A drone's nose camera tilts between two fixed side plates. The cradle holds the camera and takes the drive. Distances are from the tilt axis and the camera's middle, in mm.

- The camera is 19 wide and 19 high, and its body reaches 4 behind the axis and 7 ahead. It has M2 threads in its sides, on the axis. Its lead leaves at the back.
- The side plates are 2 thick and 25 apart. A shoulder screw through each clamps the cradle's side to the camera and turns in the plate; its shoulder is 4 long.
- Two upright posts, 5 in diameter, stand 6.5 ahead of the axis and 13.5 to each side. A top plate lies 14 above the axis.
- A pinion lies 22.8 behind the axis, 7.7 to 10.7 to the right: 25 teeth, module 0.8, 20 degrees.
- Tilt runs from 90 degrees down to 45 up.
- A stalled servo puts 18 N on a tooth. The camera weighs 6 g.
- 1,000 a year, used outdoors in dry weather.

Thin walls and a gear in one piece, at 1,000 a year, suit printing in PA12 powder, with no mould to pay for.

The cradle is a U with 1.2 mm walls round the sides and back of the camera. It is 21.4 mm wide, which leaves 1.8 mm to each side plate. The posts are nearer, and the screws let the cradle shift 0.2 mm sideways. With sides 1.2 mm thick all over, it would have 0.3 mm to each post. Printing can add 0.2 mm to the width, and such a cradle would then have 0.2 mm, shift 0.3 mm and rub on a post. So 0.2 mm is taken off the outside of each side, all but a round land 7 mm across under the screw's shoulder. That leaves the sides 1 mm thick and 0.5 mm from the posts. The land ends 3.5 mm from the axis, and the posts begin at 4 mm. Printed 0.2 mm too wide, the cradle then has 0.4 mm to each post and can shift 0.3 mm; printed 0.2 mm too narrow, it still has 0.1 mm of play each way and turns freely. Thinning the whole side would take that play away. Holes of 2.2 mm on the axis pass the M2 threads, and a window of 9 x 7 mm in the back lets the lead out.

The centre distance calls for a 32-tooth gear: 0.8 x (32 + 25) / 2 = 22.8 mm. Only 16 teeth are needed. They cover 180 degrees for 135 degrees of tilt, so two teeth remain beyond each end of travel. They end flush with the thinned side, which makes them 2.8 mm wide on a pinion of 3 mm. Their tips turn 13.6 mm from the axis, 0.4 mm under the top plate. At stall a tooth then sees about 18 / (2.8 x 0.8 x 0.36) = 22 MPa, under half of what PA12 bears. The teeth are 0.1 mm thinner than nominal, for backlash.

The model, in FreeCAD:

```python
"""Camera cradle."""

import math
import FreeCAD as App
import Part
from FreeCAD import Vector

M2_CLEAR = 2.2
CAMERA_W = 19
CAMERA_BACK = 4
CRADLE_WALL, CRADLE_EYE_R, CRADLE_BACK_H, CRADLE_WINDOW = 1.2, 3.5, 14, (9, 7)
CRADLE_RELIEF = 0.2  # off the outside of each side, which passes a post
MODULE = 0.8
SECTOR_TEETH = 32
GEAR_W = 3
BACKLASH = 0.1
SECTOR_FIRST, SECTOR_COUNT = 10, 16
GEAR_X = CAMERA_W / 2 + CRADLE_WALL - GEAR_W
X = Vector(1, 0, 0)


def polar(radius, angle):
    """Point in the YZ plane, its angle measured from +y."""
    return Vector(0, radius * math.cos(math.radians(angle)), radius * math.sin(math.radians(angle)))


def gear_face(teeth, first, count):
    """Involute teeth from number first on; tooth 0 lies on +y. Fewer than all of them give a sector."""
    pitch = MODULE * teeth / 2
    base, root, tip = pitch * math.cos(math.radians(20)), pitch - 1.25 * MODULE, pitch + MODULE
    involute = lambda r: math.degrees(math.tan(math.acos(base / r)) - math.acos(base / r))
    radii = (max(base, root), pitch, tip)
    halves = [90 / teeth - math.degrees(BACKLASH / 2 / pitch) + involute(pitch) - involute(r) for r in radii]

    def root_arc(start, end):
        return Part.Arc(polar(root, start), polar(root, (start + end) / 2), polar(root, end)).toShape()

    edges = []
    for k in range(count):
        at = (first + k) * 360 / teeth
        rising = [polar(r, at - half) for r, half in zip(radii, halves)]
        falling = [polar(r, at + half) for r, half in zip(radii, halves)][::-1]
        edges.append(root_arc(at - 180 / teeth, at - halves[0]))
        if base > root:
            edges.append(Part.LineSegment(polar(root, at - halves[0]), rising[0]).toShape())
        edges.append(Part.Arc(*rising).toShape())
        edges.append(Part.LineSegment(rising[-1], falling[0]).toShape())
        edges.append(Part.Arc(*falling).toShape())
        if base > root:
            edges.append(Part.LineSegment(falling[-1], polar(root, at + halves[0])).toShape())
        edges.append(root_arc(at + halves[0], at + 180 / teeth))
    if count < teeth:
        start = polar(root, (first - 0.5) * 360 / teeth)
        end = polar(root, (first + count - 0.5) * 360 / teeth)
        edges.append(Part.LineSegment(end, Vector(0, 0, 0)).toShape())
        edges.append(Part.LineSegment(Vector(0, 0, 0), start).toShape())
    return Part.Face(Part.Wire(edges))


outside = CAMERA_W / 2 + CRADLE_WALL
side = outside - CRADLE_RELIEF

profile = [
    (0, CRADLE_EYE_R),
    (-CAMERA_BACK, CRADLE_BACK_H / 2),
    (-CAMERA_BACK - CRADLE_WALL, CRADLE_BACK_H / 2),
    (-CAMERA_BACK - CRADLE_WALL, -CRADLE_BACK_H / 2),
    (-CAMERA_BACK, -CRADLE_BACK_H / 2),
    (0, -CRADLE_EYE_R),
    (0, CRADLE_EYE_R),
]
body = Part.Face(Part.makePolygon([Vector(-side, y, z) for y, z in profile])).extrude(X * (2 * side))

# the lands under the screws' shoulders keep the full width, and so the play
eye = Part.makeCylinder(CRADLE_EYE_R, 2 * outside, Vector(-outside, 0, 0), X)

gear = gear_face(SECTOR_TEETH, SECTOR_FIRST + 0.5, SECTOR_COUNT)
gear = gear.translated(Vector(GEAR_X, 0, 0)).extrude(X * (GEAR_W - CRADLE_RELIEF))

cradle = body.fuse(eye).fuse(gear).removeSplitter()

camera_h = CAMERA_W + 0.3
camera = Part.makeBox(CAMERA_W, 2 * CAMERA_W, camera_h, Vector(-CAMERA_W / 2, -CAMERA_BACK, -camera_h / 2))
cradle = cradle.cut(camera)

# the camera's lead leaves here
window_w, window_h = CRADLE_WINDOW
window = Part.makeBox(window_w, 2 * CAMERA_BACK, window_h, Vector(-window_w / 2, -2 * CAMERA_BACK, -window_h / 2))
window = window.makeFillet(1, [e for e in window.Edges if e.BoundBox.YLength > CAMERA_BACK])
cradle = cradle.cut(window)

hole = Part.makeCylinder(M2_CLEAR / 2, 2 * outside + 2, Vector(-outside - 1, 0, 0), X)
cradle = cradle.cut(hole)

result = cradle.removeSplitter()
Part.show(result)
```
